- Covers the air intake in the upright rear wall of an outdoor electronics housing, and holds its dust filter.
- Datum: the intake's centre on the wall's outer face.
- Intake: an octagon 57 mm across flats, with a 60 mm fan behind it that draws about 4 l/s.
- Fan screws: four heads, 8 mm across and 3.5 mm high, at ±25 mm both ways.
- Threads for holding the cap: M3 at 40 mm left and right.
- Filter: open-cell foam, 65 × 65 × 5 mm, changed from outside with a hand tool.
- Connectors stand 61 mm to each side, 12 mm above and below centre, with nuts 22 mm across corners.
- Rain may come from any side, and no straight horizontal path may lead in.
- One per housing, 120 a year.

Rain and airflow pull against each other, so the front has seven slots that fall outward at 45°. Each is 6.2 mm high but drops 8.5 mm through the front, which leaves 2.3 mm of overlap and no level line of sight. Their clear area is about 7 × 61 × 4.4 = 1,880 mm², so 4 l/s passes at about 2 m/s.

The 64 mm pocket grips the 65 mm foam by its edges. The foam stands 4 mm off the wall, which clears the 3.5 mm screw heads and lets air use its whole face. Four small slots in the bottom edge drain what gets in.

Two ears, 4 mm thick, take the M3 screws. They end 44.5 mm from the centre, short of the connector nuts. Sloping slots over a pocket would need a complicated mould; powder printing makes them in one piece of PA12 without supports.

CAD program (FreeCAD, mm):

```python
"""Filter cap."""

import FreeCAD as App
import Part
from FreeCAD import Vector

FILTER_T = 5
CAP_WALL = 3
CAP_EAR_T = 4
CAP_PITCH = 8
CAP_SLOT = 6.2
CAP_DROP = 8.5
CAP_W = 70
CAP_EAR = 40
CAP_LOUVRES = 7
FILTER_GAP = 4
LEAD_IN = 0.5
width = CAP_W
height = CAP_W
ear = CAP_EAR
louvres = CAP_LOUVRES
gap = FILTER_GAP

pocket, wide, high = gap + FILTER_T, width - 2 * CAP_WALL, height - 2 * CAP_WALL


def rectangle(w, h, z):
    x, y = w / 2, h / 2
    return Part.makePolygon([Vector(-x, -y, z), Vector(x, -y, z), Vector(x, y, z), Vector(-x, y, z), Vector(-x, -y, z)])


top = pocket + CAP_DROP
part = Part.makeBox(width, height, top, Vector(-width / 2, -height / 2, 0))
part = part.makeFillet(CAP_WALL, [e for e in part.Edges if e.BoundBox.ZLength > top / 2])
part = part.makeChamfer(1, [e for e in part.Edges if e.CenterOfMass.z > top - 0.001])

r = 9 / 2
slot = Part.Wire([
    Part.LineSegment(Vector(-ear, -r, 0), Vector(ear, -r, 0)).toShape(),
    Part.Arc(Vector(ear, -r, 0), Vector(ear + r, 0, 0), Vector(ear, r, 0)).toShape(),
    Part.LineSegment(Vector(ear, r, 0), Vector(-ear, r, 0)).toShape(),
    Part.Arc(Vector(-ear, r, 0), Vector(-ear - r, 0, 0), Vector(-ear, -r, 0)).toShape(),
])
ears = Part.Face(slot).extrude(Vector(0, 0, CAP_EAR_T))
for x in (-ear, ear):
    ears = ears.cut(Part.makeCylinder(3.6 / 2, CAP_EAR_T, Vector(x, 0, 0)))
part = part.fuse(ears).removeSplitter()

part = part.cut(Part.makeBox(wide, high, pocket, Vector(-wide / 2, -high / 2, 0)))
part = part.cut(Part.makeLoft([rectangle(wide + 2 * LEAD_IN, high + 2 * LEAD_IN, 0), rectangle(wide, high, LEAD_IN)], True, True))

reach = wide / 2 - 1.5
for k in range(louvres):
    y = (k - (louvres - 2) / 2) * CAP_PITCH - CAP_SLOT / 2 - 0.5
    points = [(0, 0), (CAP_SLOT, 0), (CAP_SLOT - CAP_DROP, CAP_DROP), (-CAP_DROP, CAP_DROP), (0, 0)]
    profile = Part.makePolygon([Vector(-reach, y + u, pocket + v) for u, v in points])
    part = part.cut(Part.Face(profile).extrude(Vector(2 * reach, 0, 0)))

for x in (-6, -2, 2, 6):
    part = part.cut(Part.makeBox(2, CAP_WALL, 1, Vector(x - 1, -height / 2, 0)))  # weep slots

result = part.removeSplitter()
Part.show(result)
```
